The top of a cylinder's rod must turn freely under the joint it carries. Design the shaft between the two. Datum: the rod's end face, z upward.

- It turns in two 32005 taper roller bearings, 25 mm bore. Their inner rings' outer faces are at z = 7 and z = -29.
- A shaft nut M25 x 1.5, 10 mm thick, sets the preload from below.
- A shaft seal of 35 mm bore sits from z = 9 to 16.
- The joint's fork seats at z = 18. Its back is 24 mm thick and tapped through M20 x 1.5.
- The shaft must be held from below while the nut and fork are tightened.
- Below, there is room 46 mm wide down to z = -110.
- Peak force 36 kN, push or pull; slow turning, greased.
- 180 a year.

Everything sits on one axis, so this is a turned part, 92 mm long. The seal track and bearing journals are turned in one chucking to run true.

A 35 mm shoulder from z = 7 to 18 does three jobs: the upper bearing seats under it, the seal runs on it, and the fork is drawn tight against its top. When the leg pushes, that face sees about 67 MPa.

When the leg pulls, the load passes the thread relief under the stud, 17.6 mm across: 36,000 / 243 = 148 MPa. Tightening adds to that, so I use 42CrMo4, bought quenched and tempered. The stud is 23 mm long and ends 1 mm inside the fork's back, clear of the moving joint.

The journals are 25.015 mm, a light press in the bearings. Below the nut's thread, a 22 mm tail with two flats 17 mm apart takes a spanner.

The model, in CadQuery:

```python
"""Swivel spindle."""

import cadquery as cq

SWIVEL = dict(bore=25, od=47, t=15, b=15, cup=11.5, r=0.6, roller=5.2, n=19, angle=16, lean=14, apex=-65.2, s=74.45)  # 32005
TIGHT = 0.015
WEB_LOW = -14
WEB_TOP = -8
SPINDLE_D = 35
SPINDLE_TOP = 18
SPINDLE_END = -41
STUD_D = 20
STUD_L = 23
TAIL_D, TAIL_L, TAIL_FLATS = 22, 10, 17  # a spanner holds the spindle here while its nut and the fork are drawn tight
SPINDLE_SEAT = WEB_TOP + SWIVEL["t"]
SPINDLE_NUT_Z = WEB_LOW - SWIVEL["t"]
LEAD_IN = 0.5


def disc(d, z0, z1):
    return cq.Workplane("XY", origin=(0, 0, z0)).circle(d / 2).extrude(z1 - z0)


STUD_RELIEF_D, STUD_RELIEF_W = 17.6, 3
SPINDLE_RELIEF_D, SPINDLE_RELIEF_Z = 22.6, SPINDLE_NUT_Z - 1

tail = (
    disc(TAIL_D, SPINDLE_END - TAIL_L, SPINDLE_END)
    .edges("<Z")
    .chamfer(LEAD_IN)
    .intersect(
        cq.Workplane("XY", origin=(0, 0, SPINDLE_END - TAIL_L))
        .box(TAIL_D + 2, TAIL_FLATS, TAIL_L, centered=(True, True, False))
    )
)

spindle = (
    tail
    .union(disc(SWIVEL["bore"], SPINDLE_END, SPINDLE_RELIEF_Z).edges("<Z").chamfer(2 * LEAD_IN))
    .union(disc(SPINDLE_RELIEF_D, SPINDLE_RELIEF_Z, SPINDLE_RELIEF_Z + STUD_RELIEF_W))
    .union(disc(SWIVEL["bore"] + TIGHT, SPINDLE_RELIEF_Z + STUD_RELIEF_W, SPINDLE_SEAT))
    .union(disc(SPINDLE_D, SPINDLE_SEAT, SPINDLE_TOP).edges(">Z").chamfer(2 * LEAD_IN))
    .union(disc(STUD_RELIEF_D, SPINDLE_TOP, SPINDLE_TOP + STUD_RELIEF_W))
    .union(disc(STUD_D, SPINDLE_TOP + STUD_RELIEF_W, SPINDLE_TOP + STUD_L).edges(">Z").chamfer(2 * LEAD_IN))
)

result = spindle
```
